Nine lines rise through the slew bore of a robot column and have to be unplugged there by hand whenever the drive belt is changed. Design what holds their bulkhead couplings: three with M32 x 1.5 threads and 37 mm hexagons, and six with M18 x 1 threads and 23 mm hexagons, each with a 60 mm plug above and below. It is carried by the rear face of an upright steel wall, 15 mm thick. A counterweight passes 121 mm behind that face. Hands reach in from behind through a hatch 300 mm wide. The load is only the pull of a hand on a plug. Twelve machines a year need one each.

A flat shelf lets every line pass straight up through its coupling, so I laser-cut an 8 mm plate in S235 and weld its long edge to the wall. It is 105 mm deep, which leaves 16 mm to the passing counterweight, and 230 mm wide, so all of it lies within the hatch's width.

The couplings screw into threads in the plate itself, and nobody has to hold a nut behind a plug. Eight millimetres is five pitches of the M32 thread and eight of the M18, plenty for a hand's pull. They stand in two rows, 31 and 78 mm from the wall. Within a row the closest large and small couplings are 42 mm apart, where their hexagons need 35 mm across the corners, so each can be turned in beside its neighbour.

CAD program (build123d, mm):

```python
"""Plug shelf. The slew axis is at x = 0, y = 0; the wall's rear face is at x = -81, and the shelf's underside at z = 0."""

from collections import namedtuple
from build123d import *

WALL_X = -96
WALL_T = 15
SHELF_L = 105
SHELF_W = 230
SHELF_T = 8
Route = namedtuple("Route", "d socket bore shelf")  # its diameter, and its places in the base socket, the slew bore and the shelf
ARM_LINES = [Route(12, (44, 8), (-12, -16), (-50, -80)), Route(10, (44, -8), (-16, -3), (-50, -30)), Route(8, (28, 8), (-15, 8), (-50, 12)),
             Route(6, (28, -8), (-12, 17), (-50, 46)), Route(5, (14, 8), (-6, 23), (-50, 80))]  # elbow, wrist, air, valves, elbow switches
HOIST_LINES = [Route(12, (-28, 8), (12, 15), (-3, 80)), Route(7, (-28, -8), (16, 0), (-3, 30))]
SWITCH_LINES = [Route(5, (0, 8), (6, -22), (-3, -85)), Route(5, (0, -8), (12, -14), (-3, -45))]  # the lift's reference pair, its upper end sensor
SHELF_LINES = ARM_LINES + HOIST_LINES + SWITCH_LINES
POWER_COUPLINGS, SMALL_COUPLINGS = [line.shelf for line in SHELF_LINES if line.d >= 10], [line.shelf for line in SHELF_LINES if line.d < 10]
CUT = Mode.SUBTRACT


def round_holes(d, points):
    with Locations(*points):
        Circle(d / 2, mode=CUT)


with BuildPart() as p:
    with BuildSketch():
        with Locations((WALL_X + WALL_T, 0)):
            RectangleRounded(SHELF_L, SHELF_W, 5, align=(Align.MIN, Align.CENTER))
        round_holes(32, POWER_COUPLINGS)
        round_holes(18, SMALL_COUPLINGS)
    extrude(amount=SHELF_T)

result = p.part
```
